It closes the underside of a gripper's cylinder. Datum: centre of the gripper's base.
- Recess in the body: 5.5 deep, 54.7 long, bulging to 60.2, open to front and back (50 apart). Nothing may stand below the base.
- Cylinder above: oval, 52 x 38, 8 bar.
- Piston at its lowest: rim at 8.8, hub 27 across stopping at 4.5, tip 17 across at 1.5.
- M4 threads in the body on 33 x 42; a 2 mm pin at (24, 22) stands 2 out of the recess's roof.
- Opening air comes down a 2.5 mm drilling at (23.5, -16.5) and must get under the piston.
- M3 air ports through to the body at (±23.5, 17).
- Round each of these three air holes the recess's roof holds a 3.5 x 1 O-ring, in a groove 5.6 across and 0.8 deep, which needs a flat face to seal on.
- Switch leads come down the front face at the middle.
- 800 needed yearly.

The opening air arrives outside the cylinder and has to get in without crossing the seal. A spigot 3.1 high fits the bore and carries a 44 x 1.5 O-ring. The air goes down past it, through a duct slanted at 12° beneath the groove, and up a slot into the room under the piston.

The spigot is hollowed 28 across to a floor at 4.5, where the hub lands. A well 18 across clears the tip and leaves 1.1 of metal below.

Pressure pushes with 1,333 N, or 333 N on each M4 screw. Their heads sit in pockets 2.8 deep, inside the base plane. The pin's hole is off centre, so the cover fits one way round only and the duct meets its drilling. Notches in the front edge let the switch leads out.

It is milled from 7075-T6 plate in two set-ups, the duct drilled in a jig, then hard anodised.

The part in build123d (millimetres):

```python
"""Bottom cover. Heights count from the body's base."""

from collections import namedtuple
from math import radians, tan
from build123d import *

Thread = namedtuple("Thread", "d pitch core")
M3 = Thread(3, 0.5, 2.5)
MOUTH = 0.15  # countersink beyond a thread's major diameter
LEAD = 0.3  # lead-in of bores and seats
EDGE = 0.4  # broken edges
WIDTH = 50
COVER_L = 54.5
COVER_T = 5.4
RECESS_H = 5.5
COVER_BULGE_L, COVER_BLEND_R = 60, 20
COVER_Z = RECESS_H - COVER_T
SPIGOT_H, SPIGOT_GAP, SPIGOT_LAND = 3.1, 0.05, 0.4
SPIGOT_TOP = RECESS_H + SPIGOT_H
COVER_GLAND = 1.2
COVER_GROOVE_W = 1.9
STOP_D, STOP_Z, WELL_D, WELL_Z = 28, 4.5, 18, 1.2  # the piston's hub lands on the stop, and its tip dips into the well
PIN_X = 24
PIN_Y = 22
PIN_L = 6
PIN_DEEP = 4
PIN_HOLE_D = 2.3
PIN_SPARE = 0.8
COVER_SCREW_X, COVER_SCREW_Y, COVER_HOLE_D = 33, 42, 4.5
HEAD_POCKET_W, HEAD_POCKET_DEEP = 8, 2.8
NOTCH_W, SIDE_NOTCH_W, SIDE_NOTCH_PITCH, NOTCH_DEEP, NOTCH_R = 11, 4.2, 21, 4.4, 2  # ways for switch leads
BORE_L = 52
BORE_W = 38
BORE_ARC_X = (BORE_L - BORE_W) / 2
BASE_PORT_PITCH, BASE_PORT_Y, AIR_D = 47, 17, M3.core
RISER_Y = -16.5
DROP = (BASE_PORT_PITCH / 2, RISER_Y)  # where the opening air comes down into the cover
DUCT_Z, DUCT_ANGLE, DUCT_L = 2.4, 12, 12  # and on from there, under the cover's seal
CHANNEL_W, CHANNEL_L, CHANNEL_Z = 3, 17, 3  # to the room under the piston
SIDES = (-1, 1)
UP = (Align.CENTER, Align.CENTER, Align.MIN)
DOWN = (Align.CENTER, Align.CENTER, Align.MAX)


def pair(pitch, y):
    return [(s * pitch / 2, y) for s in SIDES]


def four(x_pitch, y_pitch):
    return pair(x_pitch, -y_pitch / 2) + pair(x_pitch, y_pitch / 2)[::-1]


def from_below(z, spots):
    return [Location((x, y, z), (180, 0, 0)) for x, y in spots]


BASE_PORTS = pair(BASE_PORT_PITCH, BASE_PORT_Y)
OUTWARD = Vector(DROP).normalized()
CHANNEL_END = OUTWARD * CHANNEL_L
DUCT = Plane((*DROP, DUCT_Z), z_dir=Vector(0, 0, tan(radians(DUCT_ANGLE))) - OUTWARD)


def plain_hole(d, deep, lead=LEAD):
    Hole(d / 2, deep)
    Cone(d / 2, d / 2 + lead, lead, align=DOWN, mode=Mode.SUBTRACT)


def cover_outline(grow=0, width=WIDTH):
    """Straight ends with a bulge that follows the bore."""
    with BuildSketch() as outline:
        Rectangle(COVER_L + 2 * grow, width)
        SlotCenterToCenter(2 * BORE_ARC_X, COVER_BULGE_L - 2 * BORE_ARC_X + 2 * grow)
        fillet([v for v in outline.vertices() if abs(v.Y) < width / 2 - 1], COVER_BLEND_R - grow)
    return outline.sketch


def bore_outline(grow=0):
    with BuildSketch() as outline:
        SlotCenterToCenter(2 * BORE_ARC_X, BORE_W + 2 * grow)
    return outline.sketch


def seal_groove(z, gland, width):
    """An O-ring's groove round a piston or spigot, from z upward."""
    with BuildSketch() as ring:
        add(bore_outline())
        add(bore_outline(-gland), mode=Mode.SUBTRACT)
    extrude(Pos(0, 0, z) * ring.sketch, width, mode=Mode.SUBTRACT)


def cover_notches():
    with BuildSketch() as notches:
        with Locations((0, -WIDTH / 2)):
            RectangleRounded(NOTCH_W, 2 * NOTCH_DEEP, NOTCH_R)
        with Locations(pair(SIDE_NOTCH_PITCH, -WIDTH / 2)):
            SlotOverall(2 * NOTCH_DEEP, SIDE_NOTCH_W, rotation=90)
    return notches.sketch


def cover_plan():
    with BuildSketch() as plan:
        add(cover_outline())
        chamfer([v for v in plan.vertices() if abs(v.Y) > WIDTH / 2 - 1], EDGE)
    return plan.sketch


with BuildPart() as cover:
    extrude(Pos(0, 0, COVER_Z) * cover_plan(), COVER_T)
    chamfer(cover.edges().group_by(Axis.Z)[-1], LEAD)
    extrude(cover_notches(), RECESS_H, mode=Mode.SUBTRACT)

    # Screw holes, their head pockets open to the sides, and the pin's hole
    with BuildSketch(Plane.XY.offset(COVER_Z)):
        with Locations(four(COVER_SCREW_X, WIDTH)):
            SlotCenterToCenter(WIDTH - COVER_SCREW_Y, HEAD_POCKET_W, rotation=90)
        with Locations(pair((SIDE_NOTCH_PITCH + COVER_SCREW_X) / 2, -WIDTH / 2)):
            Rectangle((COVER_SCREW_X - SIDE_NOTCH_PITCH) / 2, WIDTH - COVER_SCREW_Y)
    extrude(amount=HEAD_POCKET_DEEP, mode=Mode.SUBTRACT)
    with Locations(four(COVER_SCREW_X, COVER_SCREW_Y)):
        Hole(COVER_HOLE_D / 2)
    with Locations((PIN_X, PIN_Y, RECESS_H)):
        plain_hole(PIN_HOLE_D, PIN_L - PIN_DEEP + PIN_SPARE)

    # Spigot with its seal groove, and the room for the piston's hub
    extrude(Pos(0, 0, RECESS_H) * bore_outline(-SPIGOT_GAP), SPIGOT_H)
    chamfer(cover.edges().group_by(Axis.Z)[-1], LEAD)
    seal_groove(RECESS_H + SPIGOT_LAND, COVER_GLAND, COVER_GROOVE_W)
    with Locations((0, 0, SPIGOT_TOP)):
        plain_hole(STOP_D, SPIGOT_TOP - STOP_Z)
        Hole(WELL_D / 2, SPIGOT_TOP - WELL_Z)

    # The opening air's way in under the seal, and the M3 ports for hose-free connection
    with Locations((*DROP, RECESS_H)):
        Cylinder(AIR_D / 2, RECESS_H - DUCT_Z + AIR_D / 2, align=DOWN, mode=Mode.SUBTRACT)
    with Locations(DUCT):
        Cylinder(AIR_D / 2, DUCT_L, align=UP, mode=Mode.SUBTRACT)
    with BuildSketch(Plane.XY.offset(CHANNEL_Z)):
        SlotCenterPoint(CHANNEL_END / 2, CHANNEL_END, CHANNEL_W)
    extrude(amount=SPIGOT_TOP, mode=Mode.SUBTRACT)
    with Locations(from_below(COVER_Z, BASE_PORTS)):
        plain_hole(M3.d, COVER_T, MOUTH)

result = cover.part
```
